In a lathe's turret, coolant at 1.5 bar must pass from the fixed housing into a tool disc that turns at up to 112 rpm. This part bridges the gap and seals against the disc.

- Datum: the disc's flat steel back. Its eight inlets, 8 mm wide, pass the part at 81 mm radius.
- From 4 to 18 mm behind the datum there is a fixed ring with a 12.5 mm hole.
- From 18 to 36 mm follows a 12 mm bore in the housing. It opens to 13.8 mm over its first 2.5 mm, and an 8 mm hole in its floor brings the coolant.
- A spring, 11.5 mm outside and 9.5 mm inside, stands on that floor. It gives 15 N at 10 mm length.
- An O-ring 9.5 x 1.5 seals in the bore.
- The part stays in contact while the disc turns, and must follow its own wear.
- 120 a year.

The bush rubs on a steel disc at every tool change, so it is bronze and is the piece that wears. It is turned from bar, and its face is ground flat to seal.

The face is 10.9 mm across inside its chamfer, so it cannot drop into an 8 mm inlet. Round the inlet it leaves a land of 44 mm². The spring loads this with 15 / 44 = 0.34 N/mm², more than the coolant's 0.15 N/mm².

The 11.94 mm body slides in the 12 mm bore with 0.06 mm of play. Its O-ring groove starts 22 mm behind the face, 1.5 mm past the bore's lead-in. The face can wear by that much before the seal reaches the taper.

Behind the body, a 9.2 mm stem guides the spring. It ends 0.3 mm short of the floor, which limits how far the bush can lift. The 6 mm bore leaves 1.6 mm of wall in the stem and 1.75 mm under the groove.

CAD program (OpenSCAD, mm):

```openscad
// Coolant bush. z runs from the disc's front face toward the housing; the disc's back, the brief's datum, lies at z = 66.

$fn = 96;

DISC_T = 66;
BUSH_D = 12;
BUSH_Z = [DISC_T, 92, 102];
BUSH_SEAL_Z = 89;

face = BUSH_Z[0];
tail = BUSH_Z[1];
seat = BUSH_Z[2];

module ring(bore, outside, z0, z1) {
    rotate_extrude()
        translate([bore / 2, z0])
            square([(outside - bore) / 2, z1 - z0]);
}

// a spring and the coolant press it on the disc's back, over the working station's port; its stem guides the spring and lets it lift 0.3
module bush() {
    r = (BUSH_D - 0.06) / 2;
    bevel = 0.5;

    difference() {
        rotate_extrude()
            polygon([
                [6 / 2, face],
                [r - bevel, face],
                [r, face + bevel],
                [r, tail],
                [9.2 / 2, tail],
                [9.2 / 2, seat - 0.3],
                [6 / 2, seat - 0.3]
            ]);
        ring(9.5, BUSH_D, BUSH_SEAL_Z - 1, BUSH_SEAL_Z + 1);
    }
}

bush();
```
